This panel closes the front of a lamp controller and holds its two plug connectors.

- Datum: the middle of the case's bottom edge; x to the right, z up, in mm.
- M2.5 tapped holes in case and heat sink: (0, 3), (±27.9, 26.3), (±78, 3), (±78, 26.3).
- Connectors behind the panel: a 15-pin D-sub at (−27, 12.5), shell 26 × 9, posts 33.3 apart; a 9-pin one at (29, 12.5), shell 17.7 × 9, posts 25 apart. The wide edges are up.
- The shells stand 6 mm proud of the connectors' flanges. The posts screw in from the front with 5 mm of 2.85 mm thread.
- Heat-sink fins stand from z 27.5 to 39 and need air from the front.
- Room: x ±81.5, z 0 to 40. Further controllers stand beside it and above or below.
- Plugs are fitted and pulled by hand.
- Cleanroom, 22 °C; 160 panels a year.

Two D-shaped openings and eleven round holes in a flat plate are quick work for a laser, and 160 a year would not repay a punch tool. I use 1.5 mm 5052 aluminium, tumbled to break the edges and then clear anodised.

The thickness suits the connectors: 4.5 mm of each shell still stands out for the plug, and 3.5 mm of each post's thread reaches the connector. The openings leave 0.4 mm round the shells, and the post holes are 3.1 mm. Pulling a plug therefore presses the connector's flange against the back of the panel, and fitting one loads the panel through the posts; both spare the solder joints.

The top edge lies at 27.5 mm, so that air can reach the fins. The upper screws sit at 26.3 mm, where a 2.9 mm hole would break through that edge. Four ears rise to 31 mm round these holes and leave the rest open.

At 162.6 mm wide, the panel stays 0.2 mm inside the case on each side and cannot foul the next controller.

CAD program (FreeCAD, mm):

```python
"""Front panel."""

import math
import FreeCAD as App
import Part
from FreeCAD import Vector

REAR = Vector(0, 1, 0)
BOTH = (-1, 1)  # left, right
UNIT_W = 163
PANEL_T = 1.5
PANEL_H = 27.5
PANEL_SCREW_X, PANEL_SCREW_Z, PANEL_BOSS_X = 78, (3, 26.3), 27.9
X9_X, X3_X, SUB_Z = -27, 29, 12.5
D_SUB = {9: (17.7, 25.0), 15: (26.0, 33.3), 37: (56.2, 63.5), 20: (21.0, 29.0)}  # pins: shell, posts; IEC 60807-3, and a 20-way camera socket
CLEARANCE = {2: 2.4, 2.5: 2.9, 3: 3.4, 4: 4.5, 5: 5.5, 6: 6.6}


def paired(*points):
    return [(s * u, v) for u, v in points for s in (BOTH if u else (1,))]


PANEL_HOLES = paired((0, PANEL_SCREW_Z[0]), (PANEL_BOSS_X, PANEL_SCREW_Z[1]), *[(PANEL_SCREW_X, z) for z in PANEL_SCREW_Z])


def pad(points, span):
    """Extrudes a polygon, drawn in x, z, along y between two levels."""
    corners = [Vector(x, span[0], z) for x, z in points]
    face = Part.Face(Part.makePolygon(corners + corners[:1]))
    return face.extrude(REAR * (span[1] - span[0]))


def discs(d, *centres):
    return [Part.makeCylinder(d / 2, PANEL_T + 2, Vector(x, -1, z), REAR) for x, z in centres]


def d_shape(width, height, centre=(0, 0)):
    """A D-sub shell: sides at 10 degrees, the wide edge up."""
    (u, v), lean = centre, height / 2 * math.tan(math.radians(10))
    shell = pad([(u + i * (width / 2 + j * lean), v + j * height / 2) for i, j in ((-1, -1), (1, -1), (1, 1), (-1, 1))], (-1, PANEL_T + 1))
    corners = [e for e in shell.Edges if e.BoundBox.YLength > 1]
    return shell.makeFillet(0.28 * height, corners)


def connector_hole(pins, centre):
    shell, posts = D_SUB[pins]
    return [d_shape(shell + 0.8, 9.8, centre)] + discs(3.1, *[(centre[0] + s * posts / 2, centre[1]) for s in BOTH])


def panel_blank():
    ear, edge = PANEL_H + 3.5, UNIT_W / 2 - 0.2
    half = [(edge, 0), (edge, ear), (edge - 5, ear), (edge - 9, PANEL_H), (PANEL_BOSS_X + 7, PANEL_H), (PANEL_BOSS_X + 3, ear), (PANEL_BOSS_X - 3, ear), (PANEL_BOSS_X - 7, PANEL_H)]
    blank = pad(half + [(-x, z) for x, z in half[::-1]], (0, PANEL_T))
    return blank.cut(discs(CLEARANCE[2.5], *PANEL_HOLES))


panel = panel_blank()
panel = panel.cut(connector_hole(15, (X9_X, SUB_Z)))
panel = panel.cut(connector_hole(9, (X3_X, SUB_Z)))

result = panel
Part.show(result)
```
